- Houses two hydraulic lock pins that hold a detachable arm to the boom of a 1:14 excavator.
- The boom is a welded steel box, 38 mm over its 2 mm sides. The pins leave it on one common axis, one to each side.
- Each pin has a 12 mm piston, 4.5 mm long, with 6.5 mm of stroke. A gland 7 mm long closes its bore flush with the boom's side: thread M14 x 0.5, collar 16 x 1 mm.
- A spring, 5.8 mm outside and 4.6 mm inside, sits in each hollow pin and bears on the bore's floor.
- Oil at 3 MPa: one line shoots both pins, one line for each pin draws it in. Fittings are M3 and screw in from below.
- In digging, each pin sees up to 425 N sideways.
- 100 a year.

Both bores must share an axis and hold oil, so I put them in one solid block that spans the boom. It is sawn from S235 bar, 20 x 20 x 38 mm, which welds to the boom's sides. The bores are finished after welding, since the heat would distort them.

Each bore needs 7 + 4.5 + 6.5 = 18 mm. Two of them leave a 2 mm wall in the middle. A 3 mm passage through it joins the bores inside the springs, so the wall has equal pressure on both faces and the springs keep their seat. The middle port runs into this passage and shoots both pins. Its 2.5 mm drill is wider than the wall, so below the passage it slits both bores' floors, 2 × √(1.25² − 1²) = 1.5 mm wide. That takes 1.5 mm out of some 16 mm of each spring's seat, and the end coil bridges it.

The outer ports enter 5.6 mm from each mouth, behind the gland's thread, and draw the pins in. A cone leads the piston's ring from the thread into the bore.

The outer wall round the oil is thinnest at the M14 thread, where 3 mm of steel remains: 3 × 7 / 3 = 7 MPa.

CAD program (CadQuery, mm):

```python
"""Arm lock block."""

import math
import cadquery as cq

PITCH = {1.6: 0.35, 2: 0.4, 2.5: 0.45, 3: 0.5, 4: 0.7, 5: 0.8, 6: 1, 8: 1.25}  # ISO metric coarse
BOOM_HALF = 19
LOCK_BORE = 12
LOCK_PISTON = 4.5
LOCK_GLAND = 7
LOCK_STROKE = 6.5
LOCK_DEEP, LOCK_BLOCK, LOCK_PORTS = LOCK_GLAND + LOCK_PISTON + LOCK_STROKE, 20, (19, 5.6)  # the ports' depths: one shoots the pin, one draws it in
LOCK_THREAD, LOCK_PITCH, LOCK_THREAD_DEEP, LOCK_CORE_DEEP, LOCK_COLLAR, LOCK_COLLAR_T = 14, 0.5, 5, 6.7, 16, 1
LOCK_PASSAGE = 3
ARM_LOCK_PORTS = (LOCK_PORTS[1] - BOOM_HALF, BOOM_HALF - LOCK_PORTS[0], BOOM_HALF - LOCK_PORTS[1])


def lock_bore():
    """The cylinder of a lock pin; a cone leads the piston's ring in. y of the mouth is outward."""
    r, g, core = LOCK_BORE / 2, LOCK_THREAD / 2, (LOCK_THREAD - LOCK_PITCH) / 2
    profile = [
        (0, 0), (LOCK_COLLAR / 2, 0), (LOCK_COLLAR / 2, -LOCK_COLLAR_T),
        (g, -LOCK_COLLAR_T), (g, -LOCK_THREAD_DEEP),
        (core, -LOCK_THREAD_DEEP), (core, -LOCK_CORE_DEEP),
        (r, -LOCK_CORE_DEEP - (core - r) / math.tan(math.radians(30))),
        (r, -LOCK_DEEP), (0, -LOCK_DEEP),
    ]
    return cq.Workplane("XY").polyline(profile).close().revolve(360, (0, 0, 0), (0, 1, 0))


def lock_port(depth=5.5):
    """A threaded port along z; it ends in the drill's point."""
    r, core = 3 / 2, (3 - PITCH[3]) / 2
    profile = [(0, 0), (r, 0), (r, 3.6), (core, 3.6), (core, depth), (0, depth + 0.6 * core)]
    return cq.Workplane("XZ").polyline(profile).close().revolve(360, (0, 0, 0), (0, 1, 0))


def make_arm_lock_block():
    half = LOCK_BLOCK / 2
    block = cq.Workplane("XY").box(LOCK_BLOCK, 2 * BOOM_HALF, LOCK_BLOCK)

    bore = lock_bore().translate((0, BOOM_HALF, 0))
    block = block.cut(bore).cut(bore.mirror("XZ"))

    for y in ARM_LOCK_PORTS:
        depth = half if y == ARM_LOCK_PORTS[1] else 5.5
        block = block.cut(lock_port(depth).translate((0, y, -half)))

    passage = cq.Workplane("XZ").circle(LOCK_PASSAGE / 2).extrude(BOOM_HALF, both=True)
    return block.cut(passage)


result = make_arm_lock_block()
```
